Three of these catches drive a bicycle wheel, so 600,000 are needed a year. Each swings about the centre of a 3.2 mm round seat, 10.2 mm from the wheel's axis, in a pocket 8.7 mm long, and must fold inward by 14 degrees. The tooth it catches has a flat driving face between 12.4 and 13.5 mm radius, square to the pawl's thrust and 6.1 mm from the seat's centre; it pushes with 5,900 N at the peak. A ring spring of 0.6 mm wire lies over all three pawls, 5.3 mm from the pawl's inner end, and presses toward the axis. That pressure has to raise the tip. The pawl works in grease and strikes a tooth at every click when coasting.

The thrust should run straight from tooth to seat, so the pawl is a short strut: a 3 mm round heel and a square tip 1.4 mm thick. The ring spring needs a slot 1.1 mm wide across the back, leaving 7.3 mm of the 8.4 mm width at the tip. With 1.03 mm of flat contact the pressure is 5,900 / (7.3 x 1.03), about 780 MPa, so I choose a 42CrMo4 grade hardened to 56 HRC. The slot's floor slopes and is highest behind the pivot. There the ring's inward push tips the pawl outward. The thrust also lands about 1 mm outside the heel's centre, so load holds the pawl in mesh. The outline is constant apart from that slot, and metal injection moulding gives both in one shot at this number. The tip's outer corner is rounded at 0.2 mm to match the tooth root.

The part in FreeCAD (millimetres):

```python
"""Pawl."""

import FreeCAD as App
import Part
from FreeCAD import Vector
from math import cos, radians, sin

TOOTH_ROOT = 13.5
TOOTH_FILLET = 0.2
PAWL_R = 10.2
PAWL_FROM = 7.2
PAWL_W = 8.4
PAWL_T = 1.4
HEEL_D = 3
PAWL_REACH = 27
RING_AT = 12.5
RING_GROOVE = 1.1
LEDGE = [(0.75, -2), (-1.5, 7)]  # the pawl's slope under the ring, highest behind the pivot


def polar(radius, angle, centre=(0, 0)):
    return centre[0] + radius * cos(radians(angle)), centre[1] + radius * sin(radians(angle))


def prism(points, z, height):
    outline = Part.makePolygon([Vector(x, y, z) for x, y in [*points, points[0]]])
    return Part.Face(outline).extrude(Vector(0, 0, height))


PAWL_CORNER = polar(TOOTH_ROOT - 0.03, PAWL_REACH - 0.1, (-PAWL_R, 0))
PAWL_TIP = [PAWL_CORNER, (PAWL_CORNER[0] - PAWL_T, PAWL_CORNER[1])]  # a square end, which bears flat on the tooth
PAWL_BELLY = (-0.9, 1.2)

heel = Part.makeCylinder(HEEL_D / 2, PAWL_W)
pawl = prism([(HEEL_D / 2, 0), *PAWL_TIP, PAWL_BELLY, (0, 0)], 0, PAWL_W)
corner_edge = max(pawl.Edges, key=lambda edge: edge.CenterOfMass.x)
pawl = pawl.makeFillet(TOOTH_FILLET, [corner_edge]).fuse(heel).removeSplitter()

# the ring bears behind the pivot and lifts the tip
groove = prism(
    [LEDGE[0], (HEEL_D, LEDGE[0][1]), (HEEL_D, LEDGE[1][1]), LEDGE[1]],
    RING_AT - PAWL_FROM - RING_GROOVE / 2,
    RING_GROOVE,
)

result = pawl.cut(groove).removeSplitter()
Part.show(result)
```
